The forearm of a robot rolls in a fixed neck ahead of the elbow. This part is that neck. Distances run forward along the roll axis from the elbow.

- Elbow housing: front face at 78 mm, 92 high and 94 wide with bevelled corners; M5 threads 35 mm above and below the axis, 37 mm to each side; an 82 mm bore in the middle.
- Gear unit: flange 82 mm across, from 75 to 82 mm, with six M4 screws on a 74 mm circle and, midway between two of them, a 4 mm hole for a lead, 35.3 mm below the axis; 66 mm body to 128 mm.
- Forearm's bearing: 65 mm outside, 7 wide, as far forward as possible. Behind it, 0.5 mm apart, an encoder head, 62 × 5 mm, whose 2 mm lead must pass the gear unit to the rear.
- The forearm turns from 152 mm on.
- Loads: 85 Nm of bending, 32 Nm of twist.
- Quantity: 300 a year.

Gear unit and bearing must share one axis, so this is a turned part in 6061-T6. It starts as a 124 mm round with a cone and an 84 mm neck. The cone's wide end is then milled to the housing's section, so the outside runs on without a step.

The gear flange sits 4 mm deep in the nose. Its other 3 mm stand out into the housing's bore and centre the two parts without dowels. The neck ends at 150 mm, 2 mm short of the forearm, with the bearing at its very end and the encoder's seat behind.

Round the 66 mm bore the neck's wall is 9 mm. Its section modulus of 36,000 mm³, without the lead's drilling, gives 85,000 / 36,000 = 2.4 MPa, so stiffness and seats set the wall, not strength.

Four M5 screws are sunk into the cone and clamp 5 mm of metal. Bending pulls each with about 85 / (2 × 0.07) = 0.6 kN. A 5 mm drilling beside the gear bore takes the encoder's lead.

The model, in CadQuery:

```python
"""Elbow nose. Cone and neck, turned about Z and milled to the housing's section. Z runs forward from the elbow, X up and Y across."""

import math
import cadquery as cq

LEAD_IN = 0.5
PITCH = {3: 0.5, 4: 0.7, 5: 0.8, 6: 1.0}
CLEARANCE = {3: 3.4, 4: 4.5, 5: 5.5, 6: 6.6}
COUNTERBORE = {3: 6.2, 4: 8, 5: 9.5, 6: 11}

REDUCER_4_FLANGE, REDUCER_4_BODY, REDUCER_4_LENGTH = 82, 66, 46
REDUCER_4_CIRCLE, REDUCER_4_SCREW, REDUCER_4_SCREWS = 74, 4, 6
BEARING_6810_OUTSIDE, BEARING_6810_WIDTH = 65, 7
PRESS = 0.03  # off the bore of the seat
ENCODER_4_OUTSIDE, ENCODER_4_WIDTH = 62, 5
ENCODER_GAP = 0.5
ENCODER_LAND = 1
ELBOW_W, ELBOW_H, ELBOW_FRONT = 47, 46, 78
ELBOW_BEVEL_FRONT, BEVEL_SLOPE = 8, 0.75
NECK_R, NECK_START, NECK_END, NECK_SLOPE, NECK_FILLET = 42, 107, 150, 1.45, 10
NOSE_SCREWS = (35, 37)
REDUCER_4_X = 82
ENCODER_WAY_R = 34.8


def neck_blend():
    """The round between the cone and the neck: its start, middle and end (r, z)."""
    turn = math.atan(1 / NECK_SLOPE)
    r, z = NECK_R + NECK_FILLET, NECK_START + NECK_FILLET * math.tan(turn / 2)
    return [(r - NECK_FILLET * math.cos(turn * share), z - NECK_FILLET * math.sin(turn * share)) for share in (1, 0.5, 0)]


def turned(points):
    """A turned section (r, z)."""
    return cq.Workplane("XZ").polyline(points).close().revolve(360, (0, 0, 0), (0, 1, 0))


NOSE_R, NECK_SEAT_R = 62, (BEARING_6810_OUTSIDE - PRESS) / 2
NOSE_LAND = REDUCER_4_X + REDUCER_4_LENGTH + 8
NECK_SEAT_X = NECK_END - BEARING_6810_WIDTH
ENCODER_4_X, HEAD_4_R = NECK_SEAT_X - ENCODER_GAP - ENCODER_4_WIDTH, ENCODER_4_OUTSIDE / 2
BODY_R, FLANGE_R = REDUCER_4_BODY / 2, REDUCER_4_FLANGE / 2

NOSE_INSIDE = [
    (NECK_R, NECK_END - LEAD_IN), (NECK_R - LEAD_IN, NECK_END),
    (NECK_SEAT_R + LEAD_IN, NECK_END), (NECK_SEAT_R, NECK_END - LEAD_IN), (NECK_SEAT_R, NECK_SEAT_X),
    (HEAD_4_R, NECK_SEAT_X), (HEAD_4_R, ENCODER_4_X), (HEAD_4_R - ENCODER_LAND, ENCODER_4_X),
    (HEAD_4_R - ENCODER_LAND, NOSE_LAND), (BODY_R, NOSE_LAND),
    (BODY_R, REDUCER_4_X + LEAD_IN), (BODY_R + LEAD_IN, REDUCER_4_X),
    (FLANGE_R, REDUCER_4_X), (FLANGE_R, ELBOW_FRONT + LEAD_IN), (FLANGE_R + LEAD_IN, ELBOW_FRONT),
]
NOSE_OUTSIDE = [(NOSE_R, ELBOW_FRONT), (NOSE_R, ELBOW_FRONT + 1), (NOSE_R - 0.7, ELBOW_FRONT + 1)]

blend_start, blend_middle, blend_end = neck_blend()
nose = (
    cq.Workplane("XZ")
    .moveTo(*blend_start)
    .threePointArc(blend_middle, blend_end)
    .polyline(NOSE_INSIDE + NOSE_OUTSIDE, includeCurrent=True)
    .close()
    .revolve(360, (0, 0, 0), (0, 1, 0))
)

# The housing's section (up, across)
side, edge = ELBOW_H - ELBOW_BEVEL_FRONT, ELBOW_W - ELBOW_BEVEL_FRONT * BEVEL_SLOPE
half = [(ELBOW_H, edge), (side, ELBOW_W), (-side, ELBOW_W), (-ELBOW_H, edge)]
outline = half + [(x, -y) for x, y in reversed(half)]
nose = nose.intersect(cq.Workplane("XY").polyline(outline).close().extrude(NECK_END + 1))

# Screws
nose = (
    nose.copyWorkplane(cq.Workplane("XY", origin=(0, 0, NECK_START)))
    .rarray(2 * NOSE_SCREWS[0], 2 * NOSE_SCREWS[1], 2, 2)
    .cboreHole(CLEARANCE[5], COUNTERBORE[5], NECK_START - ELBOW_FRONT - 5)
)

# Gear: tapped holes, with the drill running on past the thread
r, depth = REDUCER_4_SCREW / 2, 10
core = (REDUCER_4_SCREW - PITCH[REDUCER_4_SCREW]) / 2
drill_depth = depth + 3 * PITCH[REDUCER_4_SCREW]
tapped = turned([(0, 0), (r, 0), (r, depth), (core, depth), (core, drill_depth), (0, drill_depth + 0.6 * core)]).val()
gear = (
    cq.Workplane("XY", origin=(0, 0, REDUCER_4_X))
    .polarArray(REDUCER_4_CIRCLE / 2, 30, 360, REDUCER_4_SCREWS)
    .eachpoint(lambda loc: tapped.moved(loc), True)
)
nose = nose.cut(gear)

# Encoder lead
lead_r, lead_depth = 5 / 2, NOSE_LAND - REDUCER_4_X - 1
encoder_lead = turned([(0, 0), (lead_r, 0), (lead_r, lead_depth), (0, lead_depth + 0.6 * lead_r)])
nose = nose.cut(encoder_lead.translate((-ENCODER_WAY_R, 0, REDUCER_4_X)))

result = nose
```
